- One of a pair that tells a bath toy it is in the water: a small current passes between them through fresh water.
- Datum: the inside floor of the toy's sealed box, in mm.
- It is set in from inside, through a boss whose bore is 2.1 at its outer end and slightly wider at the floor. The boss ends 4.2 below the floor; the toy's outer skin lies 5.2 below it.
- On the floor a circle of 3.3 is free round the bore.
- A 0.6 lead is soldered on at the bench before the contact goes in.
- No water may pass it, at depths up to 0.5 m.
- Two per toy, 200,000 a year.

At 200,000 a year a small headed pin is worth making from wire, with no chips. I cold head it from C260 brass in two blows and plate it with nickel against the water.

The shank is 2.0 mm, which leaves 0.05 mm all round for sealing adhesive at the tight end of the bore. It is 5.2 mm long, so its tip ends level with the outer skin. The head is 3.0 mm across, fits the free circle and stops the contact at the floor.

The second blow sinks a cup into the head, 1.0 mm wide and 1.2 mm deep, which takes the 0.6 mm lead and its solder. The head is 1.8 mm high, so 0.6 mm of solid metal is left below the cup, above the shank. The shank's tip is chamfered by 0.3 mm to find the bore.

The model, in CadQuery:

```python
"""Water contact. Its lead is soldered into the cup on the bench; it is then set in from inside the box."""

import cadquery as cq

CONTACT_D, CONTACT_L, CONTACT_HEAD_D, CONTACT_HEAD_H = 2, 5.2, 3, 1.8
CONTACT_CUP = (1, 1.2)  # diameter and depth: takes the lead

contact = (
    cq.Workplane("XY")
    .circle(CONTACT_D / 2)
    .extrude(-CONTACT_L)
    .faces("<Z")
    .chamfer(0.3)
    .union(cq.Workplane("XY").circle(CONTACT_HEAD_D / 2).extrude(CONTACT_HEAD_H).faces(">Z").chamfer(0.3))
    .cut(cq.Workplane("XY", origin=(0, 0, CONTACT_HEAD_H)).circle(CONTACT_CUP[0] / 2).extrude(-CONTACT_CUP[1]))
)

result = contact
```
